A drone's folding arm is held open or folded by a sprung knob under the deck. The operator pulls it down with a gloved hand to free the arm.

Datum: the deck's underside; z up.

1. The deck is 2 mm thick, with two 16 mm holes joined by a 9 mm slot. The knob must lock in either hole.
2. It slides on a 7.94 mm pin that moves with the arm, 38 mm from the arm's pivot. The arm's underside is at z = 3.
3. The pin's head is 13 mm across, with its upper face at z = -9.2. It must stop the knob after 3.2 mm of pull.
4. A spring, 11 mm outside, stands on that head and pushes up at z = -1 with 6.5 N, rising to 11 N.
5. The motor's 3 N m peak torque puts 79 N sideways on the lock.
6. Play must be small, since it grows elevenfold at the rotor.
7. Grit and spray; 4,000 a year.

Everything here is round and runs on one axis, so it is a turned part. I use 6061 with an anodised skin, because the nose rubs on the deck whenever the arm swings.

The nose is 15.92 mm across, and the bore is 8 mm on the 7.94 mm pin. Together they allow 0.07 mm away from the slot and 0.08 mm toward it, where the nose meets the slot's corners. That is about 0.8 and 0.9 mm at the rotor. Nose and bore are cut in one chucking, so they stay concentric. The nose stands 2.7 mm high with a chamfered tip, 0.3 mm below the arm. A pull of 3.2 mm therefore clears the deck by 0.5 mm, and the knob finds the next hole by itself. It is too wide for the slot.

The load of 79 N runs along the slot. Away from the slot the nose presses on the 2 mm deck with only 2.5 MPa. Toward it, the nose touches only the slot's two corners, with 48 N on each. Once a corner has bedded in over a width of 0.1 mm, it carries that at 48 / (0.1 x 2) = 240 MPa, under the 276 MPa at which 6061 yields. That takes less than 0.001 mm of depth, so it adds no play that counts, but it will mark the anodised skin.

Inside, an 11.5 mm room takes the spring. A step at z = -6 meets the pin's head after 3.2 mm. The 19 mm body ends in a 24 mm rim that gloved fingers can hook.

The model, in build123d:

```python
"""Lock knob."""

import math
from build123d import *

LOCK_D = 8
LOCK_HOLE = 16
LOCK_TRAVEL = 3.2
LOCK_SPRING = dict(wire=0.8, outer=11, active_coils=2.5, free_length=13, fitted_length=8.2)  # 6.5 N locked, 11 N pulled


def outline(points, inset=0, z=0):
    """A closed wire through corners (x, y) or (x, y, radius), moved inward by inset."""
    spots = [Vector(p[0], p[1], z) for p in points]
    hand = math.copysign(1, sum(a.cross(b).Z for a, b in zip(spots, spots[1:] + spots[:1])))
    corners = []
    for k, (p, spot) in enumerate(zip(points, spots)):
        come, go = (spot - spots[k - 1]).normalized(), (spots[(k + 1) % len(spots)] - spot).normalized()
        turn = math.atan2(come.cross(go).Z, come.dot(go))
        tip = spot + Vector(0, 0, hand).cross(come + go) * (inset / (1 + math.cos(turn)))
        r = max(p[2] - inset * math.copysign(1, turn * hand), 0.4) if len(p) > 2 and p[2] else 0
        run = r * math.tan(abs(turn) / 2)
        corners.append((tip - come * run, tip + (go - come).normalized() * (r / math.cos(turn / 2) - r) if r else None, tip + go * run))
    edges = []
    for (a, middle, b), following in zip(corners, corners[1:] + corners[:1]):
        edges += [Edge.make_three_point_arc(a, middle, b)] if middle is not None else []
        edges += [Edge.make_line(b, following[0])] if (following[0] - b).length > 1e-6 else []
    return Wire(edges)


def contour(points):
    """A half section (radius, z), to be revolved."""
    return Plane.XZ * Face(outline(points))


LOCK_SEAT = -1
LOCK_HEAD = LOCK_SEAT - LOCK_SPRING["fitted_length"]
KNOB_OUTSIDE = [(LOCK_HOLE / 2 - 0.75, 2.7), (LOCK_HOLE / 2 - 0.04, 2), (LOCK_HOLE / 2 - 0.04, 0), (9.5, 0), (9.5, -6.5), (12, -7), (12, -9), (11.5, -9.5)]
KNOB_INSIDE = [(6.75, -9.5), (6.75, LOCK_HEAD + LOCK_TRAVEL), (5.75, LOCK_HEAD + LOCK_TRAVEL), (5.75, LOCK_SEAT), (LOCK_D / 2, LOCK_SEAT), (LOCK_D / 2, 2.7)]
points = KNOB_OUTSIDE + KNOB_INSIDE

with BuildPart() as piece:
    revolve(contour(points), Axis.Z)

result = piece.part
```
